A free roller carries the front of each foot of a small toy robot. The driven wheel is 52 mm behind it. When the robot turns on the spot, the roller is dragged sideways, and this should cost little force.

- Pin: steel, 2 mm diameter, fixed in the shoe, 8 mm above the floor.
- Between the shoe's two bosses there are 15.5 mm along the pin; the bosses are 4.4 mm across.
- The sole, from 4 to 5.5 mm above the floor, has an opening 16.2 mm wide; it is 17.8 mm long at the shoe's seam and 16.1 mm at its outer end.
- Speed: 150 mm/s over the floor.
- Load: about 2 N in use, 20 N when a child leans on the robot.

It runs dry, among household dust. Each robot has two, so plan for 200,000 a year.

Sliding sideways rules out a rubber tread, so the roller is bare acetal. It slips on the floor and runs dry on the steel pin, without a bush.

The pin's height sets the diameter at 16 mm. A width of 15 mm leaves 0.25 mm at each boss. The bore is 2.15 mm; 20 N over 2 × 15 mm is 0.7 MPa, and at 150 mm/s it turns at only 180 rpm.

A solid drum of this size would shrink unevenly, so it has a 1.5 mm rim, a web in the middle and a hub of 4.8 mm that runs against the bosses. Rim and hub are drafted both ways from the web, where the injection mould parts; the tread loses 0.16 mm in diameter toward its ends. Three pin gates on the web fill it evenly and leave the tread clean. The tread's edges are chamfered by 0.6 mm.

CAD program (CadQuery, mm):

```python
"""Roller."""

import cadquery as cq

WALL = 1.5
SHAFT_D = 2
ROLLER_HUB_D = 4.8
ROLLER_D = 16
ROLLER_W = 15


def spoked_drum(d, width, hub_d, bore, chamfered):
    """Rim, middle web and hub, drafted both ways from the web."""
    r, half = d / 2, width / 2
    hub = [(bore / 2, half - 0.3), (bore / 2 + 0.2, half), (hub_d / 2, half), (hub_d / 2 + 0.1, WALL / 2)]
    rim = [(r - WALL - 0.1, WALL / 2), (r - WALL, half), (r - 0.08 - chamfered, half), (r - 0.08, half - chamfered)]
    upper = hub + rim
    lower = [(x, -z) for x, z in reversed(upper)]
    return (
        cq.Workplane("XZ")
        .polyline([*upper, (r, 0), *lower])
        .close()
        .revolve(360, (0, 0), (0, 1))
        .edges("%CIRCLE")
        .filter(lambda e: abs(abs(e.Center().z) - WALL / 2) < 0.01)
        .fillet(WALL / 2)
    )


result = spoked_drum(ROLLER_D, ROLLER_W, ROLLER_HUB_D, SHAFT_D + 0.15, 0.6)
```
